A bought swivel hook has to hang from the open end of a manipulator's wrist, exactly on its roll axis, and this piece carries it. The wrist's end is a cup of 150 mm bore with four M12 threads on a 190 mm circle. On one side the cup is cut flat 110 mm from the axis, and a round barrel is welded there; it stands 28 mm proud of the cup's face, and level with that face it is 125 mm from the axis. The hook has an M24 stud 40 mm long with a 52 mm base, and its load acts 55 mm beyond that base. It lifts 1,500 kg, and the wrist may point any way while it does. Water must be kept out of the cup's mouth as far as is practical; two pieces a year.

The load may pull along the axis or straight across it, so the piece needs a broad foot and a deep thread. It is turned from S355 in one piece.

A spigot of 149.8 mm centres it in the cup and covers the mouth. The flange is 220 mm across, which ends flush with the cup's flat side and 15 mm short of the neighbouring barrel, and 14 mm thick. From there a cone narrows to 56 mm over the remaining 56 mm. The hook's 52 mm base must bear on its whole face to carry its rated load: it would overhang a 50 mm tip by 1 mm all round, and this one leaves 2 mm to spare. The thread runs right through, so the whole stud engages. Water could creep in along it and under the flange, so the stud goes in with thread lock and the flange on a bead of sealant.

Pulled sideways, 14.7 kN acts 125 mm from the flange's face and makes 1.8 kNm. Tipping about the flange's edge, that puts up to about 6 kN on the most loaded M12 screw; a straight pull puts 3.7 kN on each. Both are small for that size. The cone starts at a radius of 83 mm, which leaves room for the screw heads.

CAD program (build123d, mm):

```python
"""Hook cone."""

import cmath
import math
from build123d import *

CROSS_FLAT = 110
CROSS_BORE = 150
CONE_CIRCLE = 190
CONE_LENGTH = 70
CONE_FLANGE = 14
CLEAR = {3: 3.4, 4: 4.5, 5: 5.5, 6: 6.6, 8: 9, 10: 11, 12: 13.5, 16: 17.5, 20: 22, 24: 26}


def turn(degrees):
    return cmath.exp(1j * math.radians(degrees))


def xy(point):
    return point.real, point.imag


def polar(diameter, count, first=0):
    return [xy(diameter / 2 * turn(first + k * 360 / count)) for k in range(count)]


def turned(*profile):
    """A round piece about z, from its half section (radius, z)."""
    with BuildPart() as part:
        with BuildSketch(Plane.XZ):
            Polygon(*profile, align=None)
        revolve(axis=Axis.Z)
    return part.part


with BuildPart() as part:
    add(turned((0, -5), (CROSS_BORE / 2 - 1, -5), (CROSS_BORE / 2 - 0.1, -4), (CROSS_BORE / 2 - 0.1, 0), (CROSS_FLAT, 0), (CROSS_FLAT, CONE_FLANGE), (83, CONE_FLANGE), (28, CONE_LENGTH), (0, CONE_LENGTH)))  # the hook's 52 mm base bears wholly on the tip
    Hole(12)
    with Locations(polar(CONE_CIRCLE, 4, 45)):
        Hole(CLEAR[12] / 2)

result = part.part
```
